A thin capillary feeds propane into the much wider inlet tube of a chiller's cooling coil. Something must join the two and seal the space between them.

- Coil tube: stainless steel, 9.5 mm outside, 8.1 mm bore, its square-cut end facing down.
- Capillary: copper, 2.2 mm outside. It comes from below, runs right through the joint and ends 14 mm inside the coil tube.
- Both joints are torch brazed, with 0.05 mm gap all round.
- The part must stop at a set depth by itself while it is heated.
- Pressure up to 15 bar at rest; about -20 °C in use.
- Foam tape is wound over the joint, so nothing should stand out beyond the coil tube.
- Quantity: 400 a year.

Pinching the coil tube down on to the capillary would need no extra part, but stainless steel work-hardens and the gap would be hard to hold. A small turned bush sets both gaps. Copper brazes readily to the capillary, and with silver alloy to the stainless tube.

The spigot is 8 mm in diameter and 9 mm long, with a 0.5 mm chamfer to lead it in. Its bore is 2.3 mm. Both leave the 0.05 mm gap asked for.

Below the spigot is a collar, 3 mm long and 9.5 mm across. It stops against the end of the coil tube and is flush with its outside, so the tape lies smoothly. The collar can't hold the loose bush up in a tube that faces down, so the bush is brazed in before the coil is installed, with the tube's end turned up; its own weight then keeps the collar on the tube. The capillary passes 5 mm beyond the spigot, which keeps its mouth away from the alloy.

At 15 bar the push on the bush is 1.5 × 51.5 = 77 N. Over 8.5 mm of full-diameter joint, that is 0.4 MPa in shear.

The part in CadQuery (millimetres):

```python
"""Reducer. Takes the capillary into the evaporator's inlet."""

import cadquery as cq

TUBE_D = 9.5
LINE_D = 8
SOCKET = 9
CAP_D = 2.2

bore = CAP_D / 2 + 0.05

result = (
    cq.Workplane("XZ")
    .polyline(
        [
            (bore, -3),
            (TUBE_D / 2, -3),
            (TUBE_D / 2, 0),
            (LINE_D / 2, 0),
            (LINE_D / 2, SOCKET - 0.5),
            (LINE_D / 2 - 0.5, SOCKET),
            (bore, SOCKET),
        ]
    )
    .close()
    .revolve(360, (0, 0, 0), (0, 1, 0))
)
```
